Between the brass tube of a desk calendar and the slab below it sits a support, in full view.

- The tube is 30 mm across and lies level along x. Datum: the middle of its length.
- Two M3 studs come down out of the tube at x = ±15. On each, an M3 nut (5.5 mm across flats, 2.4 mm high) is tight against the tube's underside.
- The studs run on through the slab, where lock nuts draw everything together with about 670 N each. For their length, the tube's underside must lie 7 to 8.5 mm above the slab.
- The tube mustn't roll or rock when a hand presses with 100 N at x = ±66.
- Caps 32.5 mm across turn at the tube's ends, from x = ±50.5 outwards.
- Black, indoors, 3,000 a year.

A hollow top of 15 mm radius seats the tube along the support's whole length, and with the studs stops it rolling. Its floor is 7.5 mm above the slab, inside the range that the studs allow.

The block is 43 x 18 mm at its foot and flares by 5° to about 44.8 mm long at the top. Against rocking, 100 N at 66 mm has a lever of 43.6 mm about the top's end, or 4,400 N·mm. The two studs resist with about 30,000 N·mm (670 N x (7.4 + 37.4) mm).

It is compression-moulded in black phenolic, which is hard, stiff under the clamp and needs no paint. The flare doubles as draft, with the mould parting at the top. One core forms the hollow, the 3.4 mm stud holes and two 7.5 mm pockets. The pockets go 3 mm below the hollow's floor, so the 2.4 mm nuts never touch the support.

CAD program (CadQuery, mm):

```python
"""Pedestal."""

from math import radians, tan
import cadquery as cq

PEDESTAL_L, PEDESTAL_W, PEDESTAL_H = 43, 18, 10.5
PEDESTAL_FLARE, PEDESTAL_R = 5, 0.6
SADDLE_H = 7.5  # the floor of the hollow that seats the tube
PEDESTAL_HOLE_D, POCKET_D, POCKET_DEPTH = 3.4, 7.5, 3  # a pocket under the saddle clears each nut
TUBE_D = 30
TUBE_L = 100
DRAFT = 0.6  # degrees, the least on a deep moulded wall
DISC_X = 15
SCREW_PLACES = [(-DISC_X, 0), (DISC_X, 0)]


def lean(height):
    """How far a drafted wall leans in over this height."""
    return height * tan(radians(DRAFT))


def pedestal_block():
    # drawn at the wide top and extruded down to the narrower foot
    flare = PEDESTAL_H * tan(radians(PEDESTAL_FLARE))
    top = cq.Plane(origin=(0, 0, PEDESTAL_H), xDir=(1, 0, 0), normal=(0, 0, -1))
    return (
        cq.Workplane(top)
        .rect(PEDESTAL_L + 2 * flare, PEDESTAL_W + 2 * flare)
        .extrude(PEDESTAL_H, taper=PEDESTAL_FLARE)
        .edges("not #Z")
        .fillet(PEDESTAL_R)
    )


def screw_cones(diameter, z):
    """Drafted cutters at the screw places, widening upwards from z."""
    cone = cq.Solid.makeCone(
        diameter / 2, diameter / 2 + lean(PEDESTAL_H), PEDESTAL_H, pnt=cq.Vector(0, 0, z)
    )
    return cq.Workplane("XY").pushPoints(SCREW_PLACES).eachpoint(lambda loc: cone.moved(loc))


tube = (
    cq.Workplane("YZ", origin=(0, 0, SADDLE_H + TUBE_D / 2))
    .circle(TUBE_D / 2)
    .extrude(TUBE_L / 2, both=True)
)

result = (
    pedestal_block()
    .cut(tube)
    .cut(screw_cones(PEDESTAL_HOLE_D, 0))
    .cut(screw_cones(POCKET_D, SADDLE_H - POCKET_DEPTH))
)
```
